The receiver on our racing quadcopter has two thin wire aerials, 1.1 mm across, that must stand out behind the craft and keep their direction. Design the piece that supports and covers one of them.

It plugs into a 3.3 mm round socket and stops on a shoulder with a 2 mm hole, through which the wire enters. The socket grips at least 5.5 mm of its length. Measured from that shoulder, the wire is 60 mm long and its tip must stay covered. It works at 2.4 GHz, so nothing round it may screen it. It gets knocked in grass landings and should spring back. Each craft takes two, so twenty a year.

A wire this thin needs only a light, springy sleeve that radio waves pass through. That rules out metal and carbon. Nylon (PA6) tube bends in a knock and comes back, and it is sold by the metre, so for twenty a year the only work is a saw cut.

The outside is 3 mm, which leaves 0.15 mm all round in the 3.3 mm socket for adhesive. The wall is 0.7 mm, so the bore is 1.6 mm and the 1.1 mm wire slides in with 0.25 mm all round. The end face is wider than the shoulder's 2 mm hole, so the tube stops there while the wire passes.

It is 62 mm long: the 60 mm wire ends 2 mm inside the mouth. Both ends are cut square, so either can go into the socket.

The model, in OpenSCAD:

```openscad
// Aerial tube.

$fn = 96;

AERIAL_D = 3;
AERIAL_WALL = 0.7;
AERIAL_L = 62;
eps = 0.01;

difference() {
    cylinder(d = AERIAL_D, h = AERIAL_L);
    translate([0, 0, -eps])
        cylinder(r = AERIAL_D / 2 - AERIAL_WALL, h = AERIAL_L + 2 * eps);
}
```
